Design the carrier that joins a ring of magnets to the rotor hub of a bicycle's hub motor. Take the hub's flange face as datum. The hub has a 30 mm boss above that face and three M4 threads at 20 mm radius in it. The magnet ring has its own steel back iron, measures 97 mm outside and must sit from 11 to 33 mm above the datum. The fixed windings inside it begin at 7.5 mm and reach 40 mm radius. The carrier turns with the magnets at up to 713 rpm in a 104 mm bore, whose cover begins at 36.5 mm, and passes 9.5 N m at the peak. The motor reaches 70 °C. Ten motors are built a year.

The magnets bring their own back iron, so the bell carries no flux and can be aluminium. It is turned from a sawn 6061-T6 blank; ten a year would never pay for a die.

The outside is 101 mm, which leaves 1.5 mm all round in the 104 mm bore. The magnet seat is bored to 97.06 mm for a thin film of glue, and leaves a wall of about 2 mm. The torque asks little of the glue: 9.5 N m at 48.5 mm radius is 196 N over some 6,700 mm², or 0.03 MPa. The heat asks more: from 20 to 70 °C the aluminium would outgrow the steel back iron by 0.06 mm across the seat, which pulls on the film with about 1.4 MPa on average. An epoxy rated for 100 °C or more bears that. Below the seat the bore steps in to 92 mm, and this ledge sets the magnets' height.

The floor is 3.5 mm thick and stays 4 mm clear of the windings. It is centred on the 30 mm boss and has three 4.5 mm holes for the M4 screws, each of which passes 158 N at the peak. Three 10 mm vents lie further out.

The model, in build123d:

```python
"""Rotor bell. The hub's flange face, the datum, lies at z = -13, and the boss points to +z."""

import math
from build123d import *

CLEAR = {3: 3.4, 4: 4.5, 5: 5.5, 6: 6.6, 8: 9.0}
LEAD = 0.5  # lead-in chamfer
STACK_LOW = -2
STACK_L = 22
MAGNET_OD = 91
YOKE_OD = 97
BELL_OD = 101
BELL_LOW = -13
BELL_FLOOR = 3.5
ROTOR_BOSS_D = 30
ROTOR_BOLT_R = 20


def sin(angle):
    return math.sin(math.radians(angle))


def cos(angle):
    return math.cos(math.radians(angle))


def polar(radius, angle, z=0):
    return Vector(radius * cos(angle), radius * sin(angle), z)


STACK_TOP = STACK_LOW + STACK_L


def ring_of(place, radius, count, z, start=0):
    return [place * Pos(polar(radius, start + 360 * k / count, z)) for k in range(count)]


HANGING = (Align.CENTER, Align.CENTER, Align.MAX)


def chamfered(profile):
    """The corners of a profile; a third number at a corner is its chamfer."""
    corners = []
    for k, (r, z, *edge) in enumerate(profile):
        here = Vector(r, z)
        for other in (profile[k - 1], profile[(k + 1) % len(profile)]) if edge else ():
            corner = here + (Vector(*other[:2]) - here).normalized() * edge[0]
            corners.append((corner.X, corner.Y))
        if not edge:
            corners.append((r, z))
    return corners


def half_section(profile):
    """The sketch that a turned piece is revolved from: (radius, height) corners."""
    with BuildSketch(Plane.XZ) as sketch:
        with BuildLine():
            Polyline(chamfered(profile), close=True)
        make_face()
    return sketch.sketch


def bored(d, depth):
    """A plain hole down from each current location."""
    Cylinder(d / 2, depth, align=HANGING, mode=Mode.SUBTRACT)


BELL_TOP = BELL_LOW + BELL_FLOOR
ROTOR_BELL = [(ROTOR_BOSS_D / 2 + 0.02, BELL_LOW, LEAD), (BELL_OD / 2, BELL_LOW, 2), (BELL_OD / 2, STACK_TOP), (YOKE_OD / 2 + 0.03, STACK_TOP, LEAD), (YOKE_OD / 2 + 0.03, STACK_LOW),
              (MAGNET_OD / 2 + 0.5, STACK_LOW), (MAGNET_OD / 2 + 0.5, BELL_TOP), (ROTOR_BOSS_D / 2 + 0.02, BELL_TOP)]
BELL_VENT_R, BELL_VENT_D = 35, 10

with BuildPart() as bell:
    revolve(half_section(ROTOR_BELL), Axis.Z)
    with Locations(ring_of(Pos(), ROTOR_BOLT_R, 3, BELL_TOP, 60)):
        bored(CLEAR[4], BELL_FLOOR)
    with Locations(ring_of(Pos(), BELL_VENT_R, 3, BELL_TOP)):
        bored(BELL_VENT_D, BELL_FLOOR)

result = bell.part
```
